Behind a robot joint's motor, this part carries the encoder reader and the brake solenoid over the turning brake. Heights count from the motor's rear plate; 0° is the cable side.

- Rear plate: 75 mm outside; pilot 60.99 × 1.5 mm high. At 34.5 mm radius: a 3 mm pin, 3 mm proud, at 337°; M2.5 heads at 78 and 258°; M2.5 threads, starting 3 mm down, at 25, 150 and 285°.
- Turning parts: 45 mm across up to 12.2 mm, then 33 mm up to 16.4.
- Reader: 44 mm disc, underside at 16.9, M2 screws at 19.2 mm, 20 and 200°.
- Solenoid, 15 mm across, at 22 mm, 113°, with M2 screws in two 5 mm wide ears, 22 mm apart and square to the radius; its pin runs in an 8 mm guide and can take a 2 kN sideways blow at 11.5 mm.
- Board pillars: M2.5 at 34.5 mm, 47, 180 and 313°.
- Motor lead, 3 mm thick, plug fitted, at 26 mm, 221°; harness, 7 mm wide, from 32.8 mm out.
- 600 a year.

The reader must sit true to the shaft, and the pin's blow must go into metal rather than into the coil. A turned 6061 cup does both: a 4 mm plate on a skirt.

The skirt's 61 mm bore fits the pilot with 0.01 mm of play and clears the brake ring by 8 mm. The plate's underside, at 12.9 mm, passes that ring by 0.7. Its 34 mm bore leaves the upper turning parts 0.5 mm all round. A 1 mm rim with a 44.04 mm recess centres the reader, and is cut away at the solenoid.

The guide is pressed into an 8 mm hole. A 2 kN blow averages 62 MPa there, but strikes about 3.5 mm off the plate's middle. That tilts the guide and adds some 330 MPa at the hole's lower edge: about 390 in all, over 6061's yield of 276. The edge may dent, and is to be tested. Clocking pin and three long M2.5 screws share its 44 N m.

Slots for motor lead and harness are open to the rim, so fitted plugs needn't pass. Two pockets, 3 mm high, clear the screw heads below.

The model, in FreeCAD:

```python
"""Large support plate. Heights count from the joint's output end; the rear plate's face, the brief's zero, is at 86."""

import FreeCAD as App
import Part
from FreeCAD import Vector
import math

SLIP = 0.04
PITCH = {2: 0.4, 2.5: 0.45, 3: 0.5, 4: 0.7, 6: 1.0}
CLEAR = {2: 2.4, 2.5: 2.9, 3: 3.4, 4: 4.5, 6: 6.6}
COUNTERBORE = {2: 4.2, 2.5: 5, 3: 6}
PILOT_RUN = 2.5  # pitches of pilot hole below a blind thread
DRILL_POINT, JIG_POINT, REAM_STOCK = 140, 118, 0.2
DOWEL_D = 3
DOWEL_DEPTH = 3.5
SHELL_SEAT = 7
ROLLER_W = 12
BALL_W = 7
SEAL_W = 4
CLIP_T = 1.2
RUN_GAP, ROTOR_COLLAR = 0.7, 1.3
REAR_PLATE_T = 3
PILLAR_ANGLES = (47, 180, 313)
PLATE_SCREW_ANGLES = (78, 258)


class SUPPORT:
    t = 4
    bore = 34
    rim = 1
    rim_w = 1.5
    screw_angles = (25, 150, 285)
    dowel_angle = 337
    head_room = 3
    thread = 7


BOARD_PILLAR = 6
NOTCH_W, NOTCH_R = 11, 2.5


class LEAD:  # the motor lead lies in slots that are open to the rim, and goes in with its plug on
    r = 26
    angle = 221
    slot = 4


class BRAKE:
    flange_t = 1.2
    clip = 3
    plate_t = 1
    lining_t = 1
    tooth_t = 1.5


class BRAKE_SPRING:
    fitted = 2.5


BRAKE.backing = BRAKE.clip + CLIP_T  # heights from the rear bearing
BRAKE.spring = BRAKE.backing + BRAKE.plate_t
BRAKE.tension = BRAKE.spring + BRAKE_SPRING.fitted
BRAKE.toothed = BRAKE.tension + BRAKE.plate_t + BRAKE.lining_t
BRAKE.flange = BRAKE.toothed + BRAKE.tooth_t + BRAKE.lining_t
BRAKE.seat = BRAKE.flange + BRAKE.flange_t


class SOLENOID:
    r = 22
    angle = 113
    d = 15
    ears = 22
    ear_w = 5
    thread = 4.5
    play = 0.5


class PIN_GUIDE:
    d = 8


class ENCODER:
    motor_w = 2
    gap = 0.5
    reader_d = 44
    screw_r = 19.2
    angles = (20, 200)


class LARGE:
    """A cartridge's catalogue sizes, and the heights that follow from them."""
    rear_od = 75
    pillar_r = 34.5
    notch_x = 32.5
    skirt = 61
    cup_l = 21.3
    spline_w = 7.5
    rotor_l = 16

    cup = SHELL_SEAT + ROLLER_W
    spline = cup + cup_l
    case = spline + spline_w
    seal = case + RUN_GAP
    bearing = seal + SEAL_W + 0.5
    rotor = bearing + BALL_W + RUN_GAP + ROTOR_COLLAR
    rear_bearing = rotor + rotor_l + RUN_GAP + ROTOR_COLLAR
    plate = rear_bearing + 3
    brake = rear_bearing + BALL_W
    foot = plate + REAR_PLATE_T
    rings = brake + BRAKE.seat + ENCODER.motor_w
    reader = rings + ENCODER.gap
    support = reader - SUPPORT.t
    board = reader + BOARD_PILLAR


ORIGIN, X_AXIS, Z_AXIS = Vector(0, 0, 0), Vector(1, 0, 0), Vector(0, 0, 1)


def on_circle(r, angles, z=0):
    """Places on a bolt circle."""
    return [Vector(r * math.cos(math.radians(a)), r * math.sin(math.radians(a)), z) for a in angles]


def turned(*corners):
    """Round piece from the (diameter, height) corners of its half section."""
    points = [Vector(d / 2, 0, z) for d, z in corners]
    return Part.Face(Part.makePolygon(points + points[:1])).revolve(ORIGIN, Z_AXIS, 360)


def point_of(d, angle=DRILL_POINT):
    return d / 2 / math.tan(math.radians(angle / 2))


def pilot_of(d, depth):
    """Diameter and full depth of the pilot hole of a blind thread."""
    return d - PITCH[d], depth + PILOT_RUN * PITCH[d]


def tapped_hole(d, depth):
    core, deep = pilot_of(d, depth)
    return turned((0, 0.5), (d, 0.5), (d, -depth), (core, -depth), (core, -deep), (0, -deep - point_of(core)))


def reamed_hole(d, depth):
    core = d - REAM_STOCK
    return turned((0, 0.5), (d, 0.5), (d, -depth), (core, -depth), (0, -depth - point_of(core, JIG_POINT)))


def cable_notch(D):
    """The harness passes the cartridge on the port's side."""
    notch = Part.makeBox(20, NOTCH_W, D.board, Vector(D.notch_x, -NOTCH_W / 2, 0))
    return notch.makeFillet(NOTCH_R + 0.5, [e for e in notch.Edges if abs(e.Length - D.board) < 1e-6])


def slot(length, width, height):
    """A slot along x, centred; its length is between the centres of its ends."""
    x, y = length / 2, width / 2
    outline = Part.Wire([
        Part.LineSegment(Vector(-x, -y, 0), Vector(x, -y, 0)).toShape(),
        Part.Arc(Vector(x, -y, 0), Vector(x + y, 0, 0), Vector(x, y, 0)).toShape(),
        Part.LineSegment(Vector(x, y, 0), Vector(-x, y, 0)).toShape(),
        Part.Arc(Vector(-x, y, 0), Vector(-x - y, 0, 0), Vector(-x, -y, 0)).toShape(),
    ])
    return Part.Face(outline).extrude(Vector(0, 0, height))


def rim_slot(r, angle, width, height, length=20):
    """A slot with a round end on a circle, open to the rim."""
    return slot(length, width, height).translated(Vector(r + length / 2, 0, 0)).rotated(ORIGIN, Z_AXIS, angle)


def solenoid_body(height, play=0):
    """Body and ears of the brake solenoid, about its own axis."""
    S = SOLENOID
    ears = slot(S.ears, S.ear_w + 2 * play, height).rotated(ORIGIN, Z_AXIS, 90)
    return Part.makeCylinder(S.d / 2 + play, height).fuse(ears).removeSplitter()


SOLENOID_AT = App.Placement(on_circle(SOLENOID.r, [SOLENOID.angle])[0], App.Rotation(Z_AXIS, SOLENOID.angle))
SOLENOID_EARS = [SOLENOID_AT.multVec(Vector(0, side * SOLENOID.ears / 2, 0)) for side in (-1, 1)]


def support_blank(D, edge=0.3):
    recess, top = ENCODER.reader_d + SLIP, D.reader + SUPPORT.rim
    rim = ENCODER.reader_d + 2 * SUPPORT.rim_w
    return turned((D.skirt, D.foot + edge), (D.skirt + 2 * edge, D.foot),
                  (D.rear_od - 2 * edge, D.foot), (D.rear_od, D.foot + edge),
                  (D.rear_od, D.reader - edge), (D.rear_od - 2 * edge, D.reader),
                  (rim, D.reader), (rim, top - edge), (rim - 2 * edge, top),
                  (recess + 2 * edge, top), (recess, top - edge), (recess, D.reader),
                  (SUPPORT.bore + 2 * edge, D.reader), (SUPPORT.bore, D.reader - edge),
                  (SUPPORT.bore, D.support + edge), (SUPPORT.bore + 2 * edge, D.support),
                  (D.skirt, D.support))


D = LARGE

S = SOLENOID
part = support_blank(D)
cuts = [cable_notch(D), rim_slot(LEAD.r, LEAD.angle, LEAD.slot, D.board)]
for angle in PLATE_SCREW_ANGLES:  # room for the heads of the rear plate's screws
    cuts.append(rim_slot(D.pillar_r, angle, COUNTERBORE[2.5], D.foot + SUPPORT.head_room))
for place in on_circle(D.pillar_r, SUPPORT.screw_angles):
    cuts.append(Part.makeCylinder(CLEAR[2.5] / 2, D.board, place))
for place in on_circle(D.pillar_r, PILLAR_ANGLES, D.reader):
    cuts.append(tapped_hole(2.5, SUPPORT.thread).translated(place))
for place in on_circle(D.pillar_r, [SUPPORT.dowel_angle], D.foot):
    cuts.append(reamed_hole(DOWEL_D, DOWEL_DEPTH).rotated(ORIGIN, X_AXIS, 180).translated(place))
cuts.append(solenoid_body(SUPPORT.rim, S.play).transformed(SOLENOID_AT.toMatrix()).translated(Vector(0, 0, D.reader)))
for place in on_circle(S.r, [S.angle]):
    cuts.append(Part.makeCylinder(PIN_GUIDE.d / 2, D.board, place))
for ear in SOLENOID_EARS:
    cuts.append(tapped_hole(2, S.thread).translated(ear + Vector(0, 0, D.reader)))
for place in on_circle(ENCODER.screw_r, ENCODER.angles):
    cuts.append(Part.makeCylinder(2 / 2, D.board, place))

for tool in cuts:
    part = part.cut(tool)

result = part.removeSplitter()
Part.show(result)
```
